Two mirrored gear trains, one for each wheel of a teaching robot, run on either side of this core. Datum: the output shafts' axis at the mid-plane; X to the rear, Y up, Z across.

- Four flanged eyelets, bodies 4.1 x 3.1 mm: on each side at X = 0 and 12, flanges seated at Z = ±3.6.
- Gears up to 9.4 mm in radius turn about both axes, and must stay visible.
- Two motors, cans 20.1 mm high and 15.1 mm wide, axes at Z = ±8.15, front faces at X = 27.5, front bosses 6.1 mm. This part holds their inner halves.
- Side covers meet it at Z = ±13, at (-8.8, ±8.8) and (23, ±8.8). A 2 mm pin enters at (-8.8, 8.8) and 2.6 mm tapping screws at the others, 5.4 mm deep. Each cover also has a stay at the bottom, which butts on one of this part's at Z = ±13, over X = 4 to 8 and Y = -11.4 to -9.2.
- A plate lies above at Y = 11.5. Cable clips 8 mm wide stick underneath.
- Bearing load: 30 N.
- 2,000 a year.

One ABS moulding holds both trains' inner bearings and both motors, so their positions come from one tool. It is symmetrical about a central spine 1.6 mm thick, and draws to both sides with 0.6 degrees of draft.

Bosses 6.4 mm in diameter rise to Z = 3.6 and take the eyelets in 4.04 mm seats with lead-ins. A 30 N load over 4.1 x 3.1 mm is 2.4 MPa.

Low flanges stiffen the spine's edges and leave the gears open to view. The inner faces of the front and bottom ones lie at 10.1 mm, 0.7 mm outside the gears. The bottom flange is 10 mm wide in all, enough for the clips. Walls are 1.4 mm and meet the spine in a 0.7 mm radius.

Behind X = 27.5 the walls become half pockets up to the motors' axes, with 0.05 mm of play. The spine thins to 1.1 mm between the cans. Four posts reach Z = ±13, with 2.15 mm holes for the screws and the pin.

The part in CadQuery (millimetres):

```python
"""Centre housing."""

import math
import cadquery as cq

DRAFT = 0.6
LEAD_IN = 0.3
SHAFT_GAP = 12
EYELET_SEAT = 4.04
EYELET_L = 3.1
CASE_HALF, CASE_WALL, CASE_FRONT = 11.5, 1.4, -11.5
CASE_POST_D, CASE_POST_Y, CASE_POST_X, CASE_SPLIT = 5.2, 8.8, (-8.8, 23), 13
CASE_PILOT = 2.15
SPINE, SPINE_BOSS, BOSS_D = 0.8, 3.6, 6.4
WALL_ROOT_R, BOSS_ROOT_R = CASE_WALL / 2, 0.4
HOOD_X, BULKHEAD_X, CRADLE_END = 18, 26, 40
SEAM_RIB = 1.6
MOTOR_D = 20.1
MOTOR_FLATS = 15.1
MOTOR_BOSS = 6.1
MOTOR_X, MOTOR_Z, MOTOR_PLAY = 27.5, 8.15, 0.05
CASE_SCREWS = [(CASE_POST_X[0], -CASE_POST_Y), (CASE_POST_X[1], -CASE_POST_Y), (CASE_POST_X[1], CASE_POST_Y)]
CASE_DOWEL = (CASE_POST_X[0], CASE_POST_Y)
STAY_X, STAY_Y = (4, 8), -9.2
SHAFTS = [(0, 0), (SHAFT_GAP, 0)]


def lean(height, draft=DRAFT):
    return height * math.tan(math.radians(draft))


def taper_post(d, height, down=False):
    """A round post that narrows away from z = 0."""
    direction = cq.Vector(0, 0, -1 if down else 1)
    return cq.Workplane(obj=cq.Solid.makeCone(d / 2, d / 2 - lean(height), height, cq.Vector(0, 0, 0), direction))


def mouth(d):
    """What the lead-in takes from a hole that runs down from z = 0."""
    return cq.Workplane(
        obj=cq.Solid.makeCone(d / 2 + LEAD_IN, d / 2 - LEAD_IN, 2 * LEAD_IN, cq.Vector(0, 0, 0), cq.Vector(0, 0, -1))
    )


def taper_block(x0, x1, y0, y1, z0, z1):
    """A wall that narrows from z0 toward z1."""
    less = 2 * lean(abs(z1 - z0))
    return (
        cq.Workplane("XY", origin=((x0 + x1) / 2, (y0 + y1) / 2, z0))
        .rect(x1 - x0, y1 - y0)
        .workplane(offset=z1 - z0)
        .rect(x1 - x0 - less, y1 - y0 - less)
        .loft(ruled=True)
    )


def motor_room(more, start, end):
    """The can's outline, larger by more, from X = start to end; the first face has draft toward +Z, where the pocket opens."""
    outline = cq.Sketch().circle(MOTOR_D / 2 + more).rect(2 * MOTOR_D, MOTOR_FLATS + 2 * more, mode="i")
    room = cq.Workplane("YZ", origin=(start - 1, 0, MOTOR_Z)).placeSketch(outline).extrude(end - start + 1)
    first_face = cq.Plane(origin=(start, 0, MOTOR_Z - MOTOR_FLATS / 2), xDir=(0, 1, 0), normal=(1, 0, lean(1)))
    return room.intersect(cq.Workplane(first_face).rect(4 * MOTOR_D, 4 * MOTOR_D).extrude(2 * (end - start)))


def wall_root(start, end):
    """The radius between the spine and a wall that stands to the right of the line from start to end."""
    run, size = cq.Vector(*end) - cq.Vector(*start), SPINE + WALL_ROOT_R + 0.1
    corner = (-lean(SPINE), SPINE)
    points = [(-CASE_WALL / 2, 0), (size, 0), (size, SPINE), corner, (-lean(size), size), (-CASE_WALL / 2, size)]
    section = (
        cq.Sketch()
        .polygon([*points, points[0]])
        .vertices(cq.selectors.NearestToPointSelector((*corner, 0)))
        .fillet(WALL_ROOT_R)
    )
    plane = cq.Plane(origin=(*start, 0), xDir=(-run.y, run.x, 0), normal=(run.x, run.y, 0))
    return cq.Workplane(plane).placeSketch(section).extrude(run.Length)


inner, front = CASE_HALF - CASE_WALL, CASE_FRONT + CASE_WALL
case = (
    cq.Workplane("XY")
    .moveTo((CASE_FRONT + 1 + CRADLE_END) / 2 - 0.25, 0)
    .rect(CRADLE_END - CASE_FRONT - 1.5, 2 * CASE_HALF - 2)
    .moveTo(HOOD_X + 0.5, 0)
    .rect(5, 8)
    .extrude(SPINE)
)

# Flanges along the top, bottom and front; the hoods over the pinions run on into the motor cradle
case = (
    case.union(taper_block(CASE_POST_X[0], HOOD_X + 1, inner - 0.4, CASE_HALF - 0.4, 0, 3))
    .union(taper_block(CASE_POST_X[0], HOOD_X + 1, inner, CASE_HALF, 0, SEAM_RIB))
    .union(taper_block(CASE_POST_X[0], HOOD_X + 1, -CASE_HALF, -inner, 0, 5))
    .union(taper_block(CASE_FRONT, front, -CASE_POST_Y, CASE_POST_Y, 0, 5))
    .union(taper_block(HOOD_X, CRADLE_END, inner, CASE_HALF, 0, MOTOR_Z))
    .union(taper_block(HOOD_X, CRADLE_END, -CASE_HALF, -inner, 0, MOTOR_Z))
    .union(taper_block(BULKHEAD_X, MOTOR_X + 0.6, -inner - 0.5, inner + 0.5, 0, MOTOR_Z))
    .union(wall_root((front, CASE_POST_Y), (front, -CASE_POST_Y)))
    .union(wall_root((CASE_POST_X[0], -inner), (CRADLE_END - 1, -inner)))
    .union(wall_root((CRADLE_END - 1, inner), (CASE_POST_X[1], inner)))
    .union(wall_root((CASE_POST_X[1], inner - 0.4), (CASE_POST_X[0], inner - 0.4)))
    .union(wall_root((BULKHEAD_X, -inner - 0.5), (BULKHEAD_X, inner + 0.5)))
)
for x in (31, 35, CRADLE_END - 1.3):
    case = case.union(taper_block(x, x + 1.2, -inner - 0.5, inner + 0.5, 0, MOTOR_Z - 2))
case = case.cut(motor_room(MOTOR_PLAY, MOTOR_X, CRADLE_END + 1))
case = case.cut(
    cq.Workplane("YZ", origin=(BULKHEAD_X - 1, 0, MOTOR_Z)).circle(MOTOR_BOSS / 2 + MOTOR_PLAY).extrude(4)
)

for x, y in (*CASE_SCREWS, CASE_DOWEL):
    case = case.union(taper_post(CASE_POST_D, CASE_SPLIT).translate((x, y, 0)))
case = case.union(taper_block(*STAY_X, -CASE_HALF + 0.1, STAY_Y, 0, CASE_SPLIT))
for x, y in SHAFTS:
    case = case.union(taper_post(BOSS_D, SPINE_BOSS).translate((x, y, 0)))
case = case.edges(
    cq.selectors.BoxSelector((-1, -1, SPINE - 0.01), (SHAFT_GAP + 1, 1, SPINE + 0.01))
).fillet(BOSS_ROOT_R)

case = case.cut(
    cq.Workplane("XY", origin=(0, 0, SPINE_BOSS))
    .pushPoints(SHAFTS)
    .circle(EYELET_SEAT / 2)
    .extrude(-(EYELET_L + 0.05))
)
for x, y in SHAFTS:
    case = case.cut(mouth(EYELET_SEAT).translate((x, y, SPINE_BOSS)))
for x, y in (*CASE_SCREWS, CASE_DOWEL):
    case = case.cut(taper_post(CASE_PILOT, CASE_SPLIT, down=True).translate((x, y, CASE_SPLIT)))
    case = case.cut(mouth(CASE_PILOT).translate((x, y, CASE_SPLIT)))

result = case.mirror("XY", union=True)
```
